An aluminium piston, 53.4 mm in diameter, slides 32 mm back and forth in an anodised aluminium bore of 54 mm, and must never touch it. This ring keeps its head centred: it sits in a groove 51 mm across at its floor and 3.2 mm wide, on a one-piece piston, and takes about 1,850 N of side load when the valve that the actuator turns is stuck. Expect grease for life, −20 to +80 °C, and a need for 12,000 rings a year; an O-ring beside it does the sealing.

The groove is closed on both sides, so the ring has to open to get in. A 2 mm split lets it spring over the piston. The split also takes up heat: from 20 to 80 °C an acetal band of 169 mm circumference grows about 0.9 mm more than the aluminium, and the gap absorbs that where a closed ring would grow tight in the bore. It may leak, since the O-ring seals.

Acetal slides well on anodised aluminium with little grease. The ring is 53.8 mm outside, so it has 0.2 mm of play in the bore and stands 0.2 mm proud of the piston all round. It is 3 mm wide, 0.2 mm less than its groove. At 1,850 N the pressure is 1,850 / (53.8 × 3) = 11 MPa.

It is injection-moulded with the split in it, which saves a cut.

The part in CadQuery (millimetres):

```python
"""Guide ring. Split acetal ring, sprung into the piston's groove."""

import cadquery as cq

BORE_D = 54
GUIDE_W = 3.2
GUIDE_GROOVE_D = 51
GUIDE_PLAY, RING_SPLIT = 0.2, 2
inner = GUIDE_GROOVE_D
outer = BORE_D - GUIDE_PLAY
groove = GUIDE_W

ring = cq.Workplane("XY").circle(outer / 2).circle(inner / 2).extrude(groove - 0.2)
split = cq.Workplane("XY").box(RING_SPLIT, outer, groove, centered=(True, False, False))

result = ring.cut(split)
```
